We need a small piece that carries torque from a gearmotor shaft into a soft polypropylene wheel.

The shaft is 10 mm in diameter with two flats 8 mm apart, 14.5 mm long. They start at a 12 mm shoulder, which is the datum. Beyond them is an M8 thread, on which a nut presses a 24 mm washer against whatever ends 15 mm from the shoulder.

The wheel's hub fills the length from 2 to 15 mm. It has a hexagonal socket, 18.2 mm across flats at the outer end and, by its draft, 18.5 mm at the inner end, with corners of 0.8 mm radius.

Peak torque is 6 N m, reversing often. The nut must stay tight for years, though polypropylene creeps. Wet grass and fertiliser reach the joint. Quantity: 40,000 a year.

On the shaft's flats, 6 N m presses with about 70 MPa at the edges. Steel bears that and polypropylene does not. On a hexagon 18 mm across flats that bears along all its 13 mm the same torque gives about 11 MPa, which the hub can take. With straight sides it would not bear so: the socket's draw away by 0.14 mm each toward the inner end, so the outer end would carry most of the load and see 22 MPa or more. The hexagon therefore widens like the socket, from 18 mm across flats at the outer end to 18.27 mm at the flange, and the gap is 0.1 mm a side all along; it still leaves the die flange first.

The piece is 15 mm long, so the nut clamps steel between washer and shoulder. The plastic is only held captive and its creep cannot slacken the nut. A flange 25 mm across and 2 mm thick backs the hub on the inside, as the washer does outside.

The bore has 0.1 mm of play on the shaft, and the wall is nowhere under about 4 mm.

A hexagon, a flange and a bore with two flats all lie along one axis, so the piece can be pressed from stainless powder and sintered. At 40,000 a year that avoids milling or broaching.

CAD program (build123d, mm):

```python
"""Wheel driver. It takes the gear motor's torque from two flats, and the nut's grip. The shaft's shoulder lies at z = 3, and z runs outward."""

import math
from build123d import *

RIB_DRAFT = 0.6  # on ribs, bosses and bores
HUB_Z = (3, 18)  # from, to
DRIVER_FLATS, DRIVER_FLANGE = 18, (25, 2)  # the steel hexagon that turns the wheel; diameter and thickness of its flange
SEAT_D = 10
SEAT_FLATS = 8


def around(r, angles, x=0, y=0):
    return [(x + r * math.cos(math.radians(a)), y + r * math.sin(math.radians(a))) for a in angles]


def slope(degrees):
    return math.tan(math.radians(degrees))


def outline(corners, inset=0, level=(0, 0)):
    """The wire round anticlockwise corners (x, y, radius), moved inward by inset, on a level (z, rise along y)."""
    stretch = math.hypot(1, level[1])
    spots = [Vector(x, y * stretch) for x, y, _ in corners]
    bends = []
    for k, (spot, (_, _, r)) in enumerate(zip(spots, corners)):
        a, b = (spot - spots[k - 1]).normalized(), (spots[(k + 1) % len(spots)] - spot).normalized()
        turn = math.atan2(a.cross(b).Z, a.dot(b))
        inward = Vector(-a.Y - b.Y, a.X + b.X).normalized()
        spot += inward * (inset / math.cos(turn / 2))
        r = max(r - math.copysign(1, turn) * inset, 0.3) if r else 0
        reach = r * abs(math.tan(turn / 2))
        bends.append((spot - a * reach, spot + inward * math.copysign(r / math.cos(turn / 2) - r, turn), spot + b * reach, r))
    edges = []
    for (start, middle, end, r), after in zip(bends, bends[1:] + bends[:1]):
        if r:
            edges.append(Edge.make_three_point_arc(start, middle, end))
        edges.append(Edge.make_line(end, after[0]))
    return Plane((0, 0, level[0]), (1, 0, 0), (0, -level[1], 1)) * Wire(edges)


def pin(d, z0, z1, x=0, y=0, draft=RIB_DRAFT):
    """A round boss or bore that has its diameter at z0 and narrows toward z1."""
    at = Plane((x, y, z0), (1, 0, 0), (0, 0, z1 - z0))
    return Solid.make_cone(d / 2, d / 2 - abs(z1 - z0) * slope(draft), abs(z1 - z0), at) if draft else Solid.make_cylinder(d / 2, abs(z1 - z0), at)


def slab(x0, x1, y0, y1, z0, z1):
    return Solid.make_box(x1 - x0, y1 - y0, z1 - z0, Plane((x0, y0, z0)))


def steps(count, first=0):
    return [first + 360 * k / count for k in range(count)]


def double_d(d, flats, z0, z1):
    return pin(d, z0, z1, draft=0) & slab(-flats / 2, flats / 2, -d, d, z0, z1)


def hexagon(flats, r):
    return [(x, y, r) for x, y in around(flats / math.sqrt(3), steps(6))]


HUB_FOOT = HUB_Z[0] + DRIVER_FLANGE[1]

with BuildPart() as driver:
    add(pin(DRIVER_FLANGE[0], HUB_Z[0], HUB_FOOT, draft=0))
    sides, widening = hexagon(DRIVER_FLATS, 1), (HUB_Z[1] - HUB_FOOT) * slope(RIB_DRAFT)  # toward the flange, like the wheel's socket
    add(Solid.make_loft([outline(sides, -widening, (HUB_FOOT, 0)), outline(sides, level=(HUB_Z[1], 0))], ruled=True))
    add(double_d(SEAT_D + 0.1, SEAT_FLATS + 0.1, *HUB_Z), mode=Mode.SUBTRACT)

result = driver.part
```
